The drive wheel of a garden robot is held by a nut in its hub, and this part closes the hub over it. Grass and mud should stay out, hedges must not strip it off, and a mechanic must be able to lever it off with a screwdriver and refit it.

Take the hub's outer face as zero. The hub ring is 56 mm outside and 50.8 mm inside. Within it stand five catches, 72 degrees apart and 6 mm wide, which reach in to a radius of 24.5 mm; their undersides lie 9.6 mm deep. The shaft's end comes to 3.2 mm below the face, within a radius of 8 mm, and the hub's floor lies 16.5 mm deep. Outward there are 8 mm of room. We need 60,000 a year.

It must snap on, come off and go on again, so I choose polypropylene, which bends repeatedly without cracking. Injection moulding gives cap and fingers in one piece.

The cap is 56 mm across, flush with the hub ring, and stands 5 mm proud. A skirt reaches 13 mm in, 3.5 mm short of the hub's floor. Fifteen slits divide it into fingers. As fifteen is a multiple of five, all catches meet the same part of the pattern.

Each barb reaches a radius of 25.0 mm, 0.5 mm behind the catch. A finger about 1.4 mm thick that bends 0.5 mm over 10.6 mm is strained by 1.5 x 1.4 x 0.5 / 10.6² = 0.9%, which is mild for PP. The barbs slope on both sides, so the cap also comes off. A finger 7.8 mm wide, in PP of 1400 MPa, presses with 1400 x 7.8 x 1.4³ x 0.5 / (4 x 10.6³) = 3.1 N. With friction of 0.3 and slopes of 23 degrees on the way in and 45 on the way out, five fingers need about 13 N on and 29 N off. Where the cap is turned so that each catch straddles a slit, ten fingers bend and both forces double. Whether the weaker hold withstands a hedge is to be tested, with each catch on one finger.

A notch 7 mm wide in the rim takes the screwdriver.

CAD program (CadQuery, mm):

```python
"""Hub cap. Its fingers give 0.5 behind the wheel's catches: about 13 N on, 29 N off, and twice that where the catches straddle slits."""

import math
import cadquery as cq

DRAFT = 1  # degrees, walls
RIB_DRAFT = 0.6  # degrees, ribs, bosses and bores
HUB_R = 28
CAP_CATCH, CAP_FINGERS = 9.6, 15  # depth of the catches, and the fingers that snap behind them


def slope(degrees):
    return math.tan(math.radians(degrees))


def cap_barb():
    """The outside of the hub cap's fingers (r, z), from the tip up."""
    skirt = HUB_R - 3.6
    return [(skirt - 0.4, -CAP_CATCH - 3.4), (skirt + 0.6, -CAP_CATCH - 1), (skirt + 0.6, -CAP_CATCH - 0.5), (skirt - 0.1, 0.2 - CAP_CATCH), (skirt, 0)]


(_, tip), *_, (skirt, _) = cap_barb()
cap = (
    cq.Workplane("XZ")
    .polyline([(0, 1), (12, 1), (14, 2.4), (22.5, 2.4), (skirt - 1.5, 0), (skirt - 1.3, tip), *cap_barb(), (HUB_R, 0), (HUB_R - 0.3, 2.2), (HUB_R - 4, 4.8), (14.5, 5), (12.5, 3.2), (0, 3.6)])
    .close()
    .revolve(360, (0, 0), (0, 1))
)

# slits between the fingers, wider towards the tip
widening = 2 * (1 - tip) * slope(RIB_DRAFT)
slit = (
    cq.Workplane("XY")
    .center(skirt - 0.5, 0)
    .rect(5, 2)
    .workplane(offset=tip - 1)
    .rect(5 + widening, 2 + widening)
    .loft(ruled=True)
)
for k in range(CAP_FINGERS):
    cap = cap.cut(slit.rotate((0, 0, 0), (0, 0, 1), 360 * k / CAP_FINGERS))

# notch under the rim
y0, y1 = skirt + 0.6, HUB_R + 1
notch = cq.Workplane("XY").center(0, (y0 + y1) / 2).rect(7, y1 - y0).extrude(1.2, taper=DRAFT)
cap = cap.cut(notch)

result = cap
```
